Set in the long side of a fidget pad, this roller turns freely and silently under a finger and should feel textured. From the middle of its axis, the bearing seats are 2.8 mm bores that start 7.7 mm out on each side, open at the pad's seam so that the roller is laid in, and have room for shafts up to 10 mm out. Its window ends 7.5 mm out on each side and has a radius of 5.0 mm about the axis; the pad's outer wall lies 2.4 mm from the axis. A finger may push it inward with 50 N. The pad needs 200,000 a year.

As the seats open at the seam, the shafts can be part of the roller, and one ABS moulding does without a steel pin. The stubs are 2.5 mm thick and reach 9.4 mm from the middle. A centred 50 N push puts 25 N on each, about 1.35 mm from the roller's end: 25 × 1.35 / 1.53 mm³ = 22 MPa, which ABS stands.

The body is 14.4 mm long, with 0.3 mm to each end of the window, and its 9 mm tread stands 2.1 mm out of the pad. Ten rows of five dots, 0.8 mm wide and only 0.12 mm high, give the texture. The mould parts along the axis through two of the rows, so every dot draws clear.

A solid 9 mm bar would sink and warp. Slides therefore core both ends down to a web 3.4 mm thick, and four spokes tie each stub to the rim.

The model, in FreeCAD:

```python
"""Free roller."""

import math
import FreeCAD as App
import Part
from FreeCAD import Vector

WALL = 2
RIB_DRAFT = 0.6
ROLLER_D = 9
ROLLER_L = 14.4
TREAD_L = 12.4
TREAD_STEP = 0.1
DOT_ROWS = 10
DOTS = 5
DOT_PITCH = 2.6
TREAD_DOT = (0.8, 0.12)
STUB_D = 2.5
STUB_L = 2.2

Z = Vector(0, 0, 1)


def cylinder(length, r):
    """A cylinder along z, centred on the origin."""
    return Part.makeCylinder(r, length, Vector(0, 0, -length / 2))


def rectangle(x, length, width, z):
    """A rectangular wire at height z, centred on (x, 0)."""
    a, b = length / 2, width / 2
    return Part.makePolygon([
        Vector(x - a, -b, z),
        Vector(x + a, -b, z),
        Vector(x + a, b, z),
        Vector(x - a, b, z),
        Vector(x - a, -b, z),
    ])


def dot_ring(d, high, z):
    """A ring of low round grip dots round the tread, each d across at its foot."""
    r = (d * d / 4 + high * high) / (2 * high)
    foot = math.degrees(math.asin(1 - (high + 0.2) / r))
    dots = []
    for i in range(DOT_ROWS):
        a = math.radians(90 + i * 360 / DOT_ROWS)
        out = Vector(math.cos(a), math.sin(a), 0)
        centre = out * (ROLLER_D / 2 + high - r) + Vector(0, 0, z)
        dots.append(Part.makeSphere(r, centre, out, foot, 90, 360))
    return dots


def roller_ends(body):
    """Cores a roller from both ends, round its stub axles; four spokes carry each stub."""
    end, r = ROLLER_L / 2, STUB_D / 2
    floor = Vector(0, 0, 1.7)
    core = Part.makeCone(2.45, 2.55, end - 1.7, floor)
    stub = Part.makeCone(r + 0.2, r + 0.1, end - 1.7, floor)
    pin = Part.makeCylinder(r, STUB_L, Vector(0, 0, end))
    draft = 2 * (end - 1.7) * math.tan(math.radians(RIB_DRAFT))
    spoke = Part.makeLoft(
        [rectangle(2, WALL, 1, 1.7), rectangle(2, WALL - draft, 1 - draft, end)], True, True
    )
    spokes = [spoke.rotated(Vector(), Z, 90 * i) for i in range(4)]
    axle = stub.fuse([pin] + spokes)
    body = body.cut([core, core.mirror(Vector(), Z)])
    return body.fuse([axle, axle.mirror(Vector(), Z)]).removeSplitter()


roller = cylinder(ROLLER_L, ROLLER_D / 2 - TREAD_STEP)
rims = [e for e in roller.Edges if isinstance(e.Curve, Part.Circle)]
roller = roller.makeFillet(0.9, rims).fuse(cylinder(TREAD_L, ROLLER_D / 2))
dots = []
for k in range(DOTS):
    dots += dot_ring(*TREAD_DOT, (k - (DOTS - 1) / 2) * DOT_PITCH)
roller = roller.fuse(dots)

result = roller_ends(roller)
Part.show(result)
```
